Bought wheels with a hexagon socket have to be driven from a plain 12 mm axle on a small electric vehicle.

Measured outward from the outer wheel bearing's face:
- The part bears on the bearing's inner ring only, 15.8 mm across.
- A retaining plate with a 21 mm hole covers the bearing's rim to 1.5 mm. Two screw heads on it reach 3.2 mm.
- The axle has a 4 mm cross hole at 10 mm.
- The wheel's socket is 24.06 mm across flats. It begins at 5 mm, and its floor must seat at 16 mm.

Loads and use:
- A wheel nut clamps wheel, part and bearing together.
- Up to 8.5 N m at one wheel, reversing.
- The wheel pulls off by hand once the nut is off, and the part stays on the axle.
- Dust and grit. We use 600 a year.

The part is a spacer and a key in one. I turn it from 6061-T6 and ream its bore to 12.02 in the same chucking, so the end faces run square to the axle. Then the hexagon is milled.

A nose 15.5 mm across and 4 mm long passes through the retaining plate and touches only the inner ring. It also holds the turning hexagon 2.5 mm clear of the plate. The hexagon is 12 mm long, which fills the socket's 11 mm and puts the wheel's seat at 16. At 23.9 across flats, with 1 mm corner rounds, the wheel slides on by hand.

Torque comes through a 4 mm dowel in a reamed cross hole. A 20 mm dowel lies about 2 mm below each flat, so it can't catch the wheel. It presses on 4 mm of wall each side with 8,500 / 16 = 531 N, or 33 MPa, which aluminium stands. A press fit in the hexagon keeps dowel and part on the axle.

CAD program (build123d, mm):

```python
"""Wheel hexagon."""

import math
from collections import namedtuple
from build123d import *

X, Y, Z = Vector(1, 0, 0), Vector(0, 1, 0), Vector(0, 0, 1)
BASE = (Align.CENTER, Align.CENTER, Align.MIN)
PITCH = {2.5: 0.45, 3: 0.5, 4: 0.7, 5: 0.8, 6: 1, 8: 1.25, 10: 1.5}  # ISO coarse threads
CLEAR = {3: 3.4, 4: 4.5, 5: 5.5, 6: 6.6, 8: 9, 10: 11}  # ISO 273, medium
SINK = 2.24  # head of an ISO 10642 screw over its thread
POINT = 0.3  # height of a 118 degree drill point over its diameter
BREAK = 0.4  # broken edges and lead-ins
HUB_BEARING = (12, 24, 6)
HEX_AF, HEX_L, HEX_NOSE_D, HEX_NOSE_L, CROSS_PIN = 24, 12, 15.5, 4, (4, 20)  # the hexagon of fifth-scale wheels


def frame(origin, z=Z, x=None):
    z = Vector(z)
    return Location(Plane(origin, x_dir=x or (X if abs(z.normalized().X) < 0.9 else Y), z_dir=z))


def outline(points, radius=0):
    """A face through the points; a point's third number, or else radius, rounds that corner."""
    corners = []
    for before, here, after in zip(points[-1:] + points[:-1], points, points[1:] + points[:1]):
        p, r = Vector(*here[:2]), here[2] if len(here) > 2 else radius
        a, b = (Vector(*before[:2]) - p).normalized(), (Vector(*after[:2]) - p).normalized()
        half = math.radians(a.get_angle(b)) / 2
        corners.append((p + a * (r / math.tan(half)), p + (a + b).normalized() * (r / math.sin(half) - r), p + b * (r / math.tan(half))) if r else (p, None, p))
    edges = []
    for (start, middle, end), following in zip(corners, corners[1:] + corners[:1]):
        edges += [Edge.make_three_point_arc(start, middle, end)] if middle is not None else []
        edges += [Edge.make_line(end, following[0])] if (end - following[0]).length > 1e-5 else []
    face = Face(Wire(edges))
    return face if face.normal_at().Z > 0 else -face


Holes = namedtuple("Holes", "kind d at along depth blind head lead", defaults=(False, None, 0))


def lead_in(row):
    return BREAK if row.kind == "ream" else row.lead


def mouth_of(r, lead):
    return [(r + lead, 0), (r, -lead)] if lead else [(r, 0)]


def hole_section(row):
    """The half section of a hole, down from its mouth."""
    r, depth = (CLEAR[row.d] if row.kind in ("sink", "counter") else row.d) / 2, row.depth
    mouth = {"sink": lambda: [(SINK * row.d / 2, 0), (r, r - SINK * row.d / 2)], "counter": lambda: [(row.head[0] / 2, 0), (row.head[0] / 2, -row.head[1]), (r, -row.head[1])]}.get(row.kind, lambda: mouth_of(r, lead_in(row)))()
    if row.blind and row.kind == "tap":
        core, deeper = r - PITCH[row.d] / 2, depth + 2.5 * PITCH[row.d]
        return [(0, 0), *mouth, (r, -depth), (core, -depth), (core, -deeper), (0, -deeper - 2 * core * POINT)]
    return [(0, 0), *mouth, (r, -depth), (0, -depth - 2 * r * POINT * row.blind)]


def drill(rows):
    """Cuts the rows of holes from the part that is being built."""
    for row in rows:
        tool = Solid.revolve(Plane.XZ * outline(hole_section(row)), 360, Axis.Z)
        with Locations(*[frame(at, -Vector(row.along)) for at in row.at]):
            add(tool, mode=Mode.SUBTRACT)


HEX_BORE = HUB_BEARING[0] + 0.02
HEX_HOLES = [Holes("ream", CROSS_PIN[0], [(0, HEX_AF / 2, HEX_NOSE_L + HEX_L / 2)], -Y, HEX_AF)]

with BuildPart() as hub:
    with BuildSketch(Plane.XY.offset(HEX_NOSE_L)) as hexagon:
        RegularPolygon(HEX_AF / 2 - 0.05, 6, major_radius=False)
        fillet(hexagon.vertices(), 1)
    extrude(amount=HEX_L)
    Cylinder(HEX_NOSE_D / 2, HEX_NOSE_L, align=BASE)
    Cylinder(HEX_BORE / 2, HEX_NOSE_L + HEX_L, align=BASE, mode=Mode.SUBTRACT)
    drill(HEX_HOLES)

result = hub.part
```
